This part closes the top of an enclosed benchtop pipetting workstation. Heights are from the bench, other sizes from the cabinet's centre.

It rests on two cleats that run front to back, with their tops at 774.5 mm and their inner edges 383 mm out. Each has M4 threads 389 mm out, at 0, ±140 and ±280 mm along it. The side covers stand 792 mm apart. Their outline ends 350 mm to front and rear and 780 mm up, with 32 mm corner radii, and the roof should stay within it.

In front it comes down to a light strip with its top at 745.7 mm, at the rear to a back cover that ends at 733.3 mm. Both have their outer faces 346 mm out.

Someone may press on the middle with 100 N. The gantry passes below, up to 769.5 mm. The bench takes 80 kg and the rest of the machine weighs 66 kg. It is wiped with 70% ethanol. Yearly need: 200.

Stiffness and weight decide this part: 100 N in the middle must not press it onto the gantry, 5 mm below.

I take 3 mm 5052 aluminium sheet, laser-cut, rolled at the edges and powder coated. It weighs about 4.7 kg. Steel of that thickness would weigh 13.8 kg and use up the bench's 80 kg.

Front and rear edges are rolled down with a 28 mm outside radius, which keeps them within the covers' rounded outline. These skirts also stiffen the two edges that no cleat supports. With all four edges held, the middle sinks by 0.0127 F b²/D = 0.0127 x 100 x 690² / 177,000 = 3.4 mm. The same sum gives 11.5 mm for a 2 mm sheet.

The front skirt ends at 746 mm, just above the light strip, and the rear one at 734 mm, just above the back cover. Ten 4.5 mm holes match the cleats' threads. At 791 mm long, the roof has 0.5 mm to each cover.

The model, in build123d:

```python
"""Roof."""

import itertools
from typing import NamedTuple
from build123d import *

SKIN_X, SKIN_Y, SKIN_R, SHEET = 395.5, 346, 28, 1.5
FLOOR_Z = 40
ROOF_Z = 774.5
ROOF_T = 3
LIGHT_Z = (734, 746)
FRAME_X, SIDE_T = 423, 5
BEAM_W, BEAM_H, BASE_Y, BEAM_TOP, RAIL_SEAT = 40, 30, 268, 683, 1  # the rails' seats are milled into the bars
FRONT_BEAM, REAR_BEAM = (SHEET - SKIN_Y, SHEET - SKIN_Y + BEAM_W, BEAM_TOP - BEAM_H, BEAM_TOP), (262, 282, BEAM_TOP - 60, BEAM_TOP)
RAIL_Z = BEAM_TOP - RAIL_SEAT
SHIM = 0.8
CLEAT = 40
CLEAT_T = 4
CLEAT_Z = 430
INNER_Y = SKIN_Y - SHEET
BASE_TOP = FLOOR_Z + SHEET + BEAM_H
WALL_Y, DECK_T = 264, 6
WALL_BACK, DECK_Z = WALL_Y + SHEET, BASE_TOP + DECK_T
FAN_X = -200
UNIT_Z = 135
FILTER_T = 4
SUPPLY_X, SUPPLY_Z = 240, 340  # on the rear wall: its terminals face the back cover, above the mains panel
BOARD_T, STANDOFF, BOARD_EDGE = 1.6, 8, 5
MAIN_BOARD = (140, 72)
MAIN_BOARD_Y = 307
DOOR_Y = (-364, -348)
GLASS_Y = (-363, -358)
HANDLE_Y = -384
HANDLE_Z = 132
POST_X = 248
POST_Y, WASHER_T = HANDLE_Y + 3, 1
PIVOT_Y, PIVOT_Z, ARM_X, ARM_T, STRAP_W = -330, 632, 382.5, 10, 18  # gooseneck hinges behind the fascia
NEST_FLOOR = 4
COLUMN, ROW, LEFT_COLUMN, FRONT_ROW = 140, 111, -212, -161  # both tools serve the 12 working nests; the fifth column is the gripper's store
HEAD_X, HEAD_Y = 12, FRONT_ROW
X_RANGE, Y_RANGE = (-310, 286), (-29, 271)  # the cones reach x = -334 to 262, the gripper -222 to 374
X_RAIL_Y, X_RAIL_L, Y_RAIL_L, X_BLOCK, Y_BLOCKS = (-314, 272), 740, 440, 37, (-25, 35)
SHOE_Z = 698
SHOE_T = 6
BRIDGE_Z = SHOE_Z + SHOE_T
BRIDGE_TOP = BRIDGE_Z - RAIL_SEAT + BEAM_H
BRIDGE_MID = BRIDGE_Z + BEAM_H / 2
X_MID = HEAD_X + sum(X_RANGE) / 2
BELT_BACK = 6.75
BELT_OUT = 17.5
BRACKET_T = 4
X_MOTOR, X_IDLER, Y_MOTOR, Y_IDLER = -390, 390, 205, -260
YOKE_V, YOKE_TOP = (-45, -15), 741
X_BELT_Z, Y_BELT_Z = BRIDGE_TOP + BELT_BACK, YOKE_TOP + BELT_BACK
X_BELT_Y, Y_BELT_U = REAR_BEAM[1] + BRACKET_T - BELT_OUT, BELT_OUT - BRACKET_T - BEAM_W / 2
LOCK_Y = -327
CHAIN_H = 15
CHAIN_R = 28
CHAIN_FLOOR = 2.5
CHAIN_HOLES = 8
TRAY_HOLES = 14
CHAIN_RISE = 2 * CHAIN_R + CHAIN_H
X_CHAIN_Y, X_CHAIN_Z, Y_CHAIN_U, Y_CHAIN_Y, Y_CHAIN_Z, MAST_V = 312, 626, 38, -70, 692.5, -30
HEAD_U = 106
PLATE_V, PLATE_T, TOP_Z, TOP_T = 60, 8, 678, 10
PIPETTE_U, PIPETTE_Z, PIPETTE_RANGE = -36, 254, (-105, 95)
GRIPPER_U, GRIPPER_Z, GRIPPER_RANGE = 76, 262, (-94, 66)
Z_RAIL_U = 36
Z_RAIL_Z = 465
Z_RAIL_L = 245
SLIDE_V = (39, 47)
SLIDE_TOP = 97
SCREW_U = 82
SCREW_V = 36
LOOP_U = 59
SADDLE_EAR = 10
HEAD_BOARD, HEAD_BOARD_Z, HOLDER_V = (140, 84), 622, -8
Z_HOME = Z_RAIL_Z + 100
PIPETTE_BLOCK, GRIPPER_BLOCK = Z_HOME - PIPETTE_RANGE[1], Z_HOME - GRIPPER_RANGE[1]
MOTOR_HOLES = (-15.5, 15.5)
BLOCK_H = 52
SEAL_T = 4
BAR_Z = 82
BAR_H = 26
SHELF_T = 6
STROKE = 25
DRIVE_U = 16
GUIDE_V = (-30, 30)
NUT_HOLES = 19
SHELF_Z = BAR_Z + BAR_H + STROKE
FINGER_T = 3
BODY_T = 6
JAW_Z = -10
JAW_BLOCK = 39.5
JAW_RAIL = 34
RACK_U = 17
RACK_H = 8
LUG_V = 46
X, Y, Z = Vector(1, 0, 0), Vector(0, 1, 0), Vector(0, 0, 1)
CUT = Mode.SUBTRACT


def grid(*axes):
    """Every combination of the given x, y and z values."""
    return list(itertools.product(*[a if hasattr(a, "__iter__") else [a] for a in axes]))


def row(count, pitch, middle=0):
    return [middle + pitch * (k - (count - 1) / 2) for k in range(count)]


def facing(points, way, x_dir=None):
    """Places at these points, with their z along way."""
    return [Plane(p, x_dir=x_dir or (Y if way.X else X), z_dir=way).location for p in points]


class Rail(NamedTuple):
    """A miniature ball rail and its carriage."""
    w: float
    h: float
    pitch: float
    sink: float
    top: float
    gap: float
    block_w: float
    block_l: float
    along: float
    across: float
    deep: float

    def holes(self, length, middle=0):
        return row(int((length - 10) // self.pitch) + 1, self.pitch, middle)


RAIL15 = Rail(15, 10, 40, 4.5, 16, 4, 32, 58.8, 25, 25, 4)
RAIL12 = Rail(12, 8, 25, 4.5, 13, 3, 27, 45.4, 20, 20, 3.5)
RAIL9 = Rail(9, 6.5, 20, 3.5, 10, 2, 20, 28.9, 10, 15, 3)
HERE, TURNED = Location(), Rot(0, 0, 180)
BRIDGE, HEAD = Pos(HEAD_X, 0, 0), Pos(HEAD_X, HEAD_Y, 0)
PIPETTE, GRIPPER = HEAD * Pos(PIPETTE_U, 0, PIPETTE_Z), HEAD * Pos(GRIPPER_U, 0, GRIPPER_Z)
JAWS = [GRIPPER, GRIPPER * TURNED]
PIVOT = Pos(0, PIVOT_Y, PIVOT_Z)
CLEATS = [Pos(s * FRAME_X, y, z) * Rot(tilt, 0, 90 - 90 * s) for y, z, tilt in ((0, ROOF_Z, 0), (INNER_Y, CLEAT_Z, -90)) for s in (1, -1)]
NESTS = [Pos(LEFT_COLUMN + i * COLUMN, FRONT_ROW + k * ROW, DECK_Z) for k in range(3) for i in range(5)]
(FRONT_Y, FRONT_Z), (REAR_Y, REAR_Z) = [(sum(beam[:2]) / 2, sum(beam[2:]) / 2) for beam in (FRONT_BEAM, REAR_BEAM)]
SADDLES = {"holder": grid((-LOOP_U, LOOP_U), HOLDER_V, 543), "pipette": [(-LOOP_U, SLIDE_V[0], 410)], "gripper": [(LOOP_U, SLIDE_V[0], 450), (28, SLIDE_V[0], 362)]}
SKIN_SCREW_X = FRAME_X - CLEAT + 6
MAIN_POSTS = grid(row(2, MAIN_BOARD[0] - 2 * BOARD_EDGE), row(2, MAIN_BOARD[1] - 2 * BOARD_EDGE, MAIN_BOARD_Y), BASE_TOP)
HEAD_POSTS = grid(row(2, HEAD_BOARD[0] - 2 * BOARD_EDGE), HOLDER_V + SHEET, row(2, HEAD_BOARD[1] - 2 * BOARD_EDGE, HEAD_BOARD_Z))
Z_STOPS = [(side * (SCREW_U - 6), PLATE_V, z) for side, (low, high) in ((-1, PIPETTE_RANGE), (1, GRIPPER_RANGE))
           for z in row(2, high - low + PLATE_T + 7, Z_HOME + SLIDE_TOP + (PLATE_T - high + low) / 2)]  # screw heads meet the nut arms


class Screws(NamedTuple):
    """A set of screws: points lie on the face under the grip, way runs from head to tip, grip is what they clamp."""
    standard: str
    m: int
    length: float
    grip: float
    way: Vector
    points: list
    frames: list = [HERE]
    mirrored: bool = False
    washer: float = 0  # captive; covers a wide hole, or keeps the tip off the floor of a bought unit's short thread

    def heads(self):
        return [Vector(p) - self.way * self.grip for p in self.points]

    def places(self):
        places = facing(self.heads(), -self.way)
        if self.mirrored:
            places += facing([(-p.X, p.Y, p.Z) for p in self.heads()], self.way)
        return [frame * place for frame in self.frames for place in places]

    def moved(self, frame):
        return self._replace(points=[(frame * Pos(p)).position for p in self.points])


CAP, BUTTON, SUNK = "ISO4762", "ISO7380", "ISO10642"
CLEARANCE = {3: 3.4, 4: 4.5, 5: 5.5, 6: 6.6}
SCREWS = {  # on the door, the gantry and the head, screws and nuts are fitted with thread locker
    "Base screw": Screws(BUTTON, 5, 20, SIDE_T, -X, grid(FRAME_X, row(2, 20, -BASE_Y) + row(2, 20, BASE_Y), BASE_TOP - BEAM_H / 2), mirrored=True),
    "Beam screw": Screws(BUTTON, 5, 20, SIDE_T, -X, grid(FRAME_X, row(2, 16, FRONT_Y), FRONT_Z) + grid(FRAME_X, REAR_Y, row(2, 40, REAR_Z)), mirrored=True),
    "Cleat screw": Screws(BUTTON, 4, 10, CLEAT_T, X, grid(0, (-250, 250), -25), CLEATS),
    "Cover screw": Screws(BUTTON, 4, 12, SIDE_T, X, grid(FRAME_X + SIDE_T, (-317, 285), (230, 540)) + grid(FRAME_X + SIDE_T, (-200, 150), 700), mirrored=True, washer=0.8),
    "Roof screw": Screws(BUTTON, 4, 8, ROOF_T, -Z, grid((-SKIN_SCREW_X, SKIN_SCREW_X), row(5, 140), ROOF_Z)),
    "Back screw": Screws(BUTTON, 4, 6, SHEET, -Y, grid((-SKIN_SCREW_X, SKIN_SCREW_X), INNER_Y, row(5, 140, CLEAT_Z))),
    "Sill screw": Screws(BUTTON, 4, 10, SHEET, Z, grid((-140, 140), (-BASE_Y, BASE_Y), FLOOR_Z + SHEET)),
    "Deck screw": Screws(SUNK, 5, 16, DECK_T, -Z, grid(row(3, 300), (13 - BASE_Y, BASE_Y - 13), BASE_TOP)),
    "Nest screw": Screws(SUNK, 4, 10, NEST_FLOOR, -Z, grid((-45, 45), 0, 0), NESTS),
    "Wall foot screw": Screws(BUTTON, 4, 10, SHEET, -Z, grid((-330, -120, 120, 330), WALL_Y + 12, BASE_TOP)),
    "Wall head screw": Screws(BUTTON, 4, 10, SHEET + SHIM, Z, grid(row(3, 330), WALL_Y + 12, REAR_BEAM[2])),
    "Supply screw": Screws(BUTTON, 3, 4, SHEET, Y, grid(row(2, 77, SUPPLY_X), WALL_BACK, row(2, 117, SUPPLY_Z)), washer=0.5),
    "Fan screw": Screws(BUTTON, 4, 40, SHEET + FILTER_T, -Y, grid(row(2, 50, FAN_X), INNER_Y, row(2, 50, UNIT_Z))),
    "Main board screw": Screws(BUTTON, 3, 6, BOARD_T, -Z, [Vector(p) + Z * STANDOFF for p in MAIN_POSTS]),
    "Pivot screw": Screws(BUTTON, 6, 20, SIDE_T, -X, [(FRAME_X, 0, -22), (FRAME_X, 19, -9), (FRAME_X, 17, 11)], [PIVOT], True),
    "Door screw": Screws(CAP, 4, 25, STRAP_W, -Y, grid(row(2, 2 * ARM_X + ARM_T), DOOR_Y[1], (490, 560))),
    "Handle screw": Screws(BUTTON, 4, 30, GLASS_Y[1] + WASHER_T - POST_Y, -Y, grid((-POST_X, POST_X), POST_Y, HANDLE_Z)),
    "X rail screw": Screws(CAP, 3, 12, 5.5, -Z, grid(RAIL15.holes(X_RAIL_L, X_MID), X_RAIL_Y, RAIL_Z)),
    "X block screw": Screws(CAP, 3, 10, SHOE_T, -Z, grid(row(2, 25, -X_BLOCK) + row(2, 25, X_BLOCK), row(2, 25, X_RAIL_Y[0]) + row(2, 25, X_RAIL_Y[1]), SHOE_Z), [BRIDGE], washer=0.5),
    "Shoe screw": Screws(CAP, 4, 16, SHOE_T, Z, grid((-11, 11), (-291, -277, 228, 246), BRIDGE_Z), [BRIDGE]),
    "X bracket screw": Screws(CAP, 4, 12, BRACKET_T, -Y, grid(row(2, 24, X_MOTOR) + row(2, 24, X_IDLER), REAR_BEAM[1], 656)),
    "X tray screw": Screws(BUTTON, 4, 10, SHEET, -Y, grid(row(3, 150, -165), REAR_BEAM[1], 656)),
    "X chain screw": Screws(BUTTON, 3, 6, CHAIN_FLOOR + SHEET, -Z, grid(X_MID - 10, row(2, TRAY_HOLES, X_CHAIN_Y), X_CHAIN_Z - SHEET)),
    "X chain end screw": Screws(CAP, 3, 10, SHOE_T, -Z, grid(-10, row(2, CHAIN_HOLES, X_CHAIN_Y), SHOE_Z), [BRIDGE], washer=1),
    "X lock screw": Screws(CAP, 6, 55, 24, Z, [(HEAD_X, LOCK_Y, FRONT_BEAM[2])]),  # transit locks, backed off for use
    "X motor screw": Screws(CAP, 3, 8, BRACKET_T, Y, grid(row(2, 31, X_MOTOR), REAR_BEAM[1] + BRACKET_T, row(2, 31, X_BELT_Z))),
    "X clamp screw": Screws(CAP, 3, 10, 5, -Z, grid((-7, 7), row(2, 13, X_BELT_Y), BRIDGE_TOP), [BRIDGE]),
    "Y rail screw": Screws(CAP, 3, 12, 5.5, Z, grid(0, RAIL15.holes(Y_RAIL_L, HEAD_Y + sum(Y_RANGE + Y_BLOCKS) / 2), BRIDGE_Z), [BRIDGE]),
    "Y bracket screw": Screws(BUTTON, 4, 12, BRACKET_T, X, grid(-BEAM_W / 2, row(2, 26, Y_IDLER) + [115, 165], BRIDGE_MID), [BRIDGE]),
    "Y tray screw": Screws(BUTTON, 4, 10, SHEET, -X, grid(BEAM_W / 2, (-190, -60), BRIDGE_MID), [BRIDGE]),
    "Y chain screw": Screws(BUTTON, 3, 6, CHAIN_FLOOR + SHEET, -Z, grid(row(2, TRAY_HOLES, Y_CHAIN_U), Y_CHAIN_Y - 10, Y_CHAIN_Z - SHEET), [BRIDGE]),
    "Y chain end screw": Screws(BUTTON, 3, 5, 2, -Z, grid(row(2, CHAIN_HOLES, Y_CHAIN_U), MAST_V - 10, Y_CHAIN_Z + CHAIN_RISE + 1), [HEAD]),
    "Y lock screw": Screws(CAP, 6, 25, 11, X, [(-36, sum(YOKE_V) / 2, BRIDGE_MID)], [HEAD]),
    "Y motor screw": Screws(SUNK, 3, 8, BRACKET_T, -X, grid(-BEAM_W / 2 - BRACKET_T, row(2, 31, Y_MOTOR), row(2, 31, Y_BELT_Z)), [BRIDGE]),
    "Y clamp screw": Screws(CAP, 3, 10, 5, -Z, grid(row(2, 13, Y_BELT_U), row(2, 14, sum(YOKE_V) / 2), YOKE_TOP), [HEAD]),
    "Y block screw": Screws(CAP, 3, 14, TOP_T, Z, grid(row(2, 25), row(2, 25, Y_BLOCKS[0]) + row(2, 25, Y_BLOCKS[1]), TOP_Z + TOP_T), [HEAD], washer=0.5),
    "Yoke screw": Screws(CAP, 4, 20, TOP_T, Z, grid(-30, row(2, 16, sum(YOKE_V) / 2), TOP_Z + TOP_T), [HEAD]),
    "Mast screw": Screws(BUTTON, 4, 10, 2, -Z, grid(68, (-48, -36), TOP_Z + TOP_T), [HEAD]),
    "Head plate screw": Screws(CAP, 4, 20, TOP_T, -Z, grid((-95, -58, 58, 95), PLATE_V + PLATE_T / 2, TOP_Z), [HEAD]),
    "Head cover screw": Screws(BUTTON, 3, 8, SHEET, -X, grid(HEAD_U - SHEET, PLATE_V + PLATE_T / 2, (300, 630)) + [(HEAD_U - SHEET, -38, TOP_Z + 4)], [HEAD], True),
    "Holder screw": Screws(BUTTON, 4, 10, SHEET, Z, grid((-58, 58), 5, TOP_Z), [HEAD]),
    "Head board screw": Screws(BUTTON, 3, 6, BOARD_T, Y, [Vector(p) - Y * STANDOFF for p in HEAD_POSTS], [HEAD]),
    "Z rail screw": Screws(CAP, 3, 10, 3.5, Y, grid((-Z_RAIL_U, Z_RAIL_U), PLATE_V, RAIL12.holes(Z_RAIL_L, Z_RAIL_Z)), [HEAD]),
    "Z stop screw": Screws(CAP, 4, 8, 0, Y, Z_STOPS, [HEAD]),
    "Holder saddle screw": Screws(BUTTON, 3, 6, 2 + SHEET, Y, [(u, v + SHEET, z + SADDLE_EAR) for u, v, z in SADDLES["holder"]], [HEAD]),
    "Slide saddle screw": Screws(BUTTON, 3, 8, 2, Y, [(u, v, z + SADDLE_EAR) for u, v, z in SADDLES["pipette"] + SADDLES["gripper"]], [HEAD]),
    "Z motor screw": Screws(CAP, 3, 14, TOP_T, Z, grid(row(2, 31, -SCREW_U) + row(2, 31, SCREW_U), row(2, 31, SCREW_V), TOP_Z + TOP_T), [HEAD]),
    "Pipette block screw": Screws(CAP, 3, 12, PLATE_T, Y, grid(row(2, 20, -Z_RAIL_U), SLIDE_V[1], row(2, 20, PIPETTE_BLOCK)), [HEAD], washer=1),
    "Gripper block screw": Screws(CAP, 3, 12, PLATE_T, Y, grid(row(2, 20, Z_RAIL_U), SLIDE_V[1], row(2, 20, GRIPPER_BLOCK)), [HEAD], washer=1),
    "Pipette arm screw": Screws(BUTTON, 4, 16, PLATE_T, -Z, grid((-30, -56), sum(SLIDE_V) / 2, PIPETTE_BLOCK + SLIDE_TOP), [HEAD]),
    "Gripper arm screw": Screws(BUTTON, 4, 16, PLATE_T, -Z, grid((30, 56), sum(SLIDE_V) / 2, GRIPPER_BLOCK + SLIDE_TOP), [HEAD]),
    "Pipette nut screw": Screws(CAP, 3, 10, 3.5, Z, grid(row(2, 16, -SCREW_U), SCREW_V, PIPETTE_BLOCK + SLIDE_TOP), [HEAD]),
    "Gripper nut screw": Screws(CAP, 3, 10, 3.5, Z, grid(row(2, 16, SCREW_U), SCREW_V, GRIPPER_BLOCK + SLIDE_TOP), [HEAD]),
    "Pipette screw": Screws(BUTTON, 4, 16, PLATE_T, -Y, grid((-7, 7), SLIDE_V[0], (10, 30)), [PIPETTE]),
    "Seal screw": Screws(CAP, 3, 10, SEAL_T, -Z, grid(-7.5, row(3, 27), BLOCK_H), [PIPETTE]),
    "Post screw": Screws(CAP, 4, 12, SHELF_T, -Z, grid(DRIVE_U, GUIDE_V, SHELF_Z), [PIPETTE]),
    "Piston motor screw": Screws(SUNK, 3, 10, SHELF_T, Z, grid(row(2, 31, DRIVE_U), MOTOR_HOLES, SHELF_Z + SHELF_T), [PIPETTE]),
    "Piston nut screw": Screws(CAP, 3, 10, 3.5, Z, grid(DRIVE_U, row(2, NUT_HOLES), BAR_Z), [PIPETTE]),
    "Gripper screw": Screws(CAP, 4, 16, BODY_T, Z, grid((-48, -32), sum(SLIDE_V) / 2, BODY_T), [GRIPPER]),
    "Jaw motor screw": Screws(SUNK, 3, 10, BODY_T, Z, grid(MOTOR_HOLES, MOTOR_HOLES, BODY_T), [GRIPPER]),
    "Jaw rail screw": Screws(CAP, 3, 8, 3, Z, grid(0, row(2, RAIL9.pitch, JAW_RAIL), 0), JAWS),
    "Spring guide screw": Screws(BUTTON, 3, 25, 0, -Y, [(RACK_U, LUG_V + 5, JAW_Z + RACK_H / 2)], JAWS),
    "Finger screw": Screws(BUTTON, 3, 6, FINGER_T, Z, grid(row(2, RAIL9.across), row(2, RAIL9.along, JAW_BLOCK), JAW_Z), JAWS, washer=0.5),
    "Rack screw": Screws(BUTTON, 3, 8, FINGER_T, Z, grid(RACK_U, (13, 21), JAW_Z), JAWS),
}


def section(axis, at):
    return Plane.YZ.offset(at) if axis.X else Plane.XZ.offset(-at) if axis.Y else Plane.XY.offset(at)


def fold(axis, start, end, points, t=SHEET, r=None):
    """A bent sheet: points run along the middle of its thickness, r is the outside radius."""
    with BuildSketch(section(axis, start)) as profile:
        with BuildLine():
            FilletPolyline(points, radius=(r or 2 * t) - t / 2)
        trace(line_width=t)
    extrude(profile.sketch, end - start, dir=axis)


def rounds(points, way, d, length, mode=Mode.ADD):
    with Locations(facing(points, way)):
        Cylinder(d / 2, length, align=(Align.CENTER, Align.CENTER, Align.MIN), mode=mode)


def holes(points, way, d, depth):
    rounds(points, way, d, depth, CUT)


def sinks(points, way, d):
    with Locations(facing(points, way)):
        Cone(d / 2, 0, d / 2, align=(Align.CENTER, Align.CENTER, Align.MIN), mode=CUT)


def clear(*names, frame=HERE):
    for s in (SCREWS[name].moved(frame) for name in names):
        holes(s.heads(), s.way, CLEARANCE[s.m], s.grip)
        if s.standard == SUNK:
            sinks(s.heads(), s.way, 2.3 * s.m)


y, z = INNER_Y + ROOF_T / 2, ROOF_Z + ROOF_T / 2
with BuildPart() as roof:
    fold(X, -SKIN_X, SKIN_X, [(-y, LIGHT_Z[1]), (-y, z), (y, z), (y, LIGHT_Z[0])], ROOF_T, SKIN_R)
    clear("Roof screw")

result = roof.part
```
